- 800 a year are needed of this charging contact, which also holds up a cordless remote on its dock.
- Datum: the dock's outer face, with the axis square to it. The axis leans 25° from vertical.
- Dock wall: plastic, 3.9 mm thick, with an 8.2 mm hole countersunk at 90° to 12 mm.
- Behind the wall: an M6 washer and nut, and a wire. There is 20 mm of free depth.
- Remote: its socket has a 6.3 mm bore, 17 mm deep to the start of a conical bottom that deepens by 0.6 mm per mm of radius. The remote's underside must stay 0.5 mm off the dock.
- Load: half of the remote's 3 N, and half of a 10 N finger push, 140 mm up.
- Current: 0.5 A at 5 V.
- Ethanol wipes; docked many times a day.

The pin is contact and support in one, so I turn it from free-cutting brass.

Its shank is 6 mm across, 0.15 mm a side under the socket's bore. It stands 18.2 mm out of the dock. There the edge of its 4 mm flat end meets the socket's conical bottom and keeps the 0.5 mm gap. The tapered tip leads it in.

A finger push gives 10 × 140 / 2 = 700 N mm at the root. On 21 mm³ of section modulus that is 33 MPa, which is little for brass.

A 12 mm countersunk head sits flush in the wall. Behind it an 8 mm collar runs through to the wall's inner face, so the nut tightens against brass and cannot crush the plastic. The M6 × 1 thread ends 12.5 mm behind the face.

The part in CadQuery (millimetres):

```python
"""Dock pin."""

import cadquery as cq

CONSOLE_WALL = 3
DOCK_WALL = 1.3
DOCK_D = 6
DOCK_GAP = 0.5

COLLAR_END = -DOCK_WALL * CONSOLE_WALL  # the pin's nut bears on this collar, not on the plastic
PIN_END = -12.5


def dock_pin(d):
    r, tip = d / 2, 17.7 + DOCK_GAP
    return [(0, tip), (r - 1, tip), (r, tip - 1.5), (r, 0), (6, 0), (4, -2), (4, COLLAR_END), (3, COLLAR_END), (3, PIN_END + 0.7), (2.3, PIN_END), (0, PIN_END)]


profile = dock_pin(DOCK_D)

result = cq.Workplane("XZ").polyline(profile).close().revolve(360, (0, 0), (0, 1))
```
